Seven gearmotors in a ring are all to hang from one plate, which is also the backbone of the motor pack.

Each gearhead is 13 mm across, with a pilot 7 mm in diameter and 1.2 mm high, a 3 mm shaft, and two M1.6 threads on a 9.5 mm circle. The motors' axes lie on 17.5 mm radius, evenly spaced. A motor may react 380 N·mm.

On the central axis a column meets the motors' side and a spacer the other. Both have an 8 mm spigot, 1.3 mm long, and share a 2 mm dowel on 6 mm radius, in line with the first motor.

Midway between neighbouring motors stands a circuit card, 1.6 mm thick, its inner face 23 mm from the axis. It ends in a tab 10 mm wide and 2.6 mm long that needs holding.

A cover with a 59 mm bore slides over everything and should be centred here. The pack runs dry, indoors, at 40 a year.

The pilots, spigots and dowel all have to agree in place, so I mill everything in one plate of 6061-T6.

It is 3 mm thick. Each motor's pilot sits in a 7 mm recess 1.4 mm deep, with a 4 mm hole for the shaft beyond it. The two spigots enter one 8 mm hole from both sides and use 2.6 mm of its 3 mm, so column and spacer are centred on each other.

The motor's two screws pass through 1.8 mm holes set across the radius. At 380 N·mm each carries 380 / 9.5 = 40 N, which is little for M1.6.

The card tabs drop into slots 1.9 mm wide, 0.15 mm clear on each face. The slots' round ends lie beyond the tab's 10 mm, so its square corners fit without filing. The 2.6 mm tab doesn't reach the far face.

At 58.4 mm outside, the plate centres the cover with 0.3 mm of play all round.

The model, in CadQuery:

```python
"""Motor plate."""

import math
import cadquery as cq

AXES = 7
MOTOR_RING = 17.5
MOTOR_PILOT = 7
MOTOR_PILOT_H = 1.2
MOTOR_PCD = 9.5
PLATE_T = 3
MOTOR_PLATE_D = 58.4
PILOT_DEPTH, SHAFT_WAY_D = MOTOR_PILOT_H + 0.2, 4
SPIGOT_D = 8
DOWEL_D = 2
DOWEL_RING = 6
BOARD_T = 1.6
CARD_TAB_W = 10
CARD_SEAT = 23
CARD_PLAY = 0.15
MOTOR_ANGLES = [360 * k / AXES for k in range(AXES)]
VALLEYS = [angle + 180 / AXES for angle in MOTOR_ANGLES]
CLEARANCE = {1.6: 1.8, 2: 2.2, 2.5: 2.7, 3: 3.4, 4: 4.5}  # ISO 273


def polar(radius, angle):
    return radius * math.cos(math.radians(angle)), radius * math.sin(math.radians(angle))


def motor_screw_spots():
    radius = math.hypot(MOTOR_RING, MOTOR_PCD / 2)
    spread = math.degrees(math.atan2(MOTOR_PCD / 2, MOTOR_RING))
    return [polar(radius, angle + side * spread) for angle in MOTOR_ANGLES for side in (1, -1)]


slot_w = BOARD_T + 2 * CARD_PLAY

result = (
    cq.Workplane("XY")
    .circle(MOTOR_PLATE_D / 2)
    .extrude(PLATE_T)
    .faces(">Z")
    .workplane()
    .hole(SPIGOT_D)
    .pushPoints([(DOWEL_RING, 0)])
    .hole(DOWEL_D)
    .polarArray(CARD_SEAT + BOARD_T / 2, VALLEYS[0], 360, AXES)
    .slot2D(CARD_TAB_W + slot_w, slot_w, 90)
    .cutThruAll()
    .polarArray(MOTOR_RING, 0, 360, AXES)
    .cboreHole(SHAFT_WAY_D, MOTOR_PILOT, PILOT_DEPTH)
    .pushPoints(motor_screw_spots())
    .hole(CLEARANCE[1.6])
)
```
